- End contact for an AAA cell in a toy; the same piece must serve the plus end and the minus end.
- Datum: the cell's axis, 6.0 mm above the bay's floor.
- The bay is 10.97 mm wide at 2 mm below the axis and 10.88 at the floor. The door's underside is 6.8 mm above the axis.
- Ribs form an upright slot 0.3 mm wide at its foot. Those on the cell's side cover all beyond 4.3 mm from the centre. Behind the slot, the bay's end wall is 0.16 mm away at 4.2 mm below the axis.
- Plus end: touches the cell's raised button, 3.7 mm across.
- Minus end: carries a soldered coil spring, 3.7 mm inside, pressing with about 3 N.
- A 28 AWG lead is soldered on, always toward the boat's bow, though the two pieces face each other.
- 0.18 A at most; damp air. Pushed in from above, and must stay.
- 200,000 a year.

Brass carries the current, takes solder and stamps cleanly. I use 0.3 mm strip to fill the slot, with nickel plating against the damp.

The plate is 10.6 x 12 mm, so it slides down freely. One barb on each edge widens it to 11.16 mm. In a bay 10.97 wide there, each bites about 0.1 mm into the wall. The barbs slope on their lower side and are square on top, so the plate goes in and resists coming out.

A raised dimple does two jobs. It is 3.6 mm across at its foot, which centres the 3.7 mm spring for soldering, and 0.6 high, which reaches the plus button at the other end.

There are two 1.5 mm solder holes, one either side. The lead enters from the cell's side and its joint is kept flush at the back, where the end wall leaves only 0.16 mm. Facing pieces are turned end for end, so one hole always lies toward the bow. That makes a single stamping serve both ends.

The model, in CadQuery:

```python
"""Cell contact. It lies flat: x = y = 0 is the cell's axis, y points up from the bay's floor, and z toward the cell from the plate's back."""

import cadquery as cq

CONTACT_W = 10.6
CONTACT_H = 12
CONTACT_T = 0.3
DIMPLE_D = 2.4
DIMPLE_H = 0.6
CONTACT_HOLE = (3.2, -4.2)
CONTACT_HOLE_D = 1.5
CONTACT_R = 0.8
BARB_Y, BARB_L, BARB_H = -2, 1.2, 0.28
SIDES = (-1, 1)


def dimple(z):
    """A round boss or hollow from z up, whose sides narrow at 45 degrees to the dimple's diameter."""
    return cq.Solid.makeCone(DIMPLE_D / 2 + DIMPLE_H, DIMPLE_D / 2, DIMPLE_H, pnt=cq.Vector(0, 0, z))


edge, tip = CONTACT_W / 2, CONTACT_W / 2 + BARB_H  # a barb on each edge bites the bay's wall
barbs = (
    cq.Workplane("XY")
    .polyline([(-edge, BARB_Y - BARB_L), (edge, BARB_Y - BARB_L), (tip, BARB_Y), (-tip, BARB_Y)])
    .close()
    .extrude(CONTACT_T)
)
holes = (
    cq.Workplane("XY")
    .pushPoints([(side * CONTACT_HOLE[0], CONTACT_HOLE[1]) for side in SIDES])
    .circle(CONTACT_HOLE_D / 2)
    .extrude(CONTACT_T)
)

contact = (
    cq.Workplane("XY")
    .box(CONTACT_W, CONTACT_H, CONTACT_T, centered=(True, True, False))
    .edges("|Z")
    .fillet(CONTACT_R)
    .union(barbs)
    .cut(holes)
    .union(cq.Workplane(obj=dimple(CONTACT_T)))
    .cut(cq.Workplane(obj=dimple(0)))
)

result = contact
```
